The mast of a planting robot has two upright steel rails. A removable 15 mm head plate closes it and holds the top of the feed cylinder. One lug on the outside of each rail gives the head plate's screws their hold.

Datum: the rail's outer face, the middle of its 73 mm width, and its top end.

- The head plate lies on the rail's top end and on the lug.
- Each rail reaches 40 mm inward from its outer face, and the two stand 320 mm apart.
- Two M12 x 35 hexagon screws come down through the head plate, 20 mm out from the rail's face, one 17.5 mm ahead of the middle and one 19.5 mm behind.
- A mast wall stands 36.5 mm ahead of the middle, and a sheet panel 41.5 mm behind it.
- The cylinder pulls the head plate down with 5.7 kN and pushes it up with 1.3 kN, shared by both lugs.
- The head comes off whenever the carriage is removed, with no access from below.
- 40 a year, outdoors.

Either way the head plate bends between the rails and pries at the screws. Pulled down, its ends are held level by at most 5.7 kN x 320 mm / 8 = 228 N m; the screws take that 60 mm out from the rail's inner edge, 1.9 kN each. Pushed up, at most 1.3 kN x 440 mm / 8 = 72 N m bears on the lug's outer edge, 20 mm beyond the screws, and with the push itself makes 2.1 kN each. An M12 screw carries many times that, so the thread is sized for repeated tightening rather than for load.

The lug is a plain block of S355, 73 x 40 x 20 mm, laser-cut and welded to the rail. As long as the rail is wide, it gets its full weld length and ends 5 mm short of the rear panel. With 40 mm of depth the screws lie in its middle, 20 mm from either long edge.

The thickness comes from the screw: 35 mm less the 15 mm head plate leaves 20 mm, all of it in thread. That is 1.7 diameters, and no loose nut has to be held underneath.

The two M12 holes are tapped after welding, so that heat does not distort the threads.

CAD program (CadQuery, mm):

```python
"""Mast lug. The origin is the middle of its top face, 20 mm out from the rail's face; x runs to the rear, z up."""

import cadquery as cq

PLATE = 5
TUB_X1 = 615
RAIL_SECTION, RAIL_Y, RAIL_X0 = (73, 40, 10), 200, TUB_X1 + PLATE
RAIL_X = RAIL_X0 + RAIL_SECTION[0] / 2
HEAD_BOLT_XS = (639, 676)
HEAD_BOLT_Y = 220
MAST_LUG_T = 20


def make_mast_lug():
    return (
        cq.Workplane("XY")
        .rect(RAIL_SECTION[0], 2 * (HEAD_BOLT_Y - RAIL_Y))
        .pushPoints([(x - RAIL_X, 0) for x in HEAD_BOLT_XS])
        .circle(12 / 2)
        .extrude(-MAST_LUG_T)
    )


result = make_mast_lug()
```
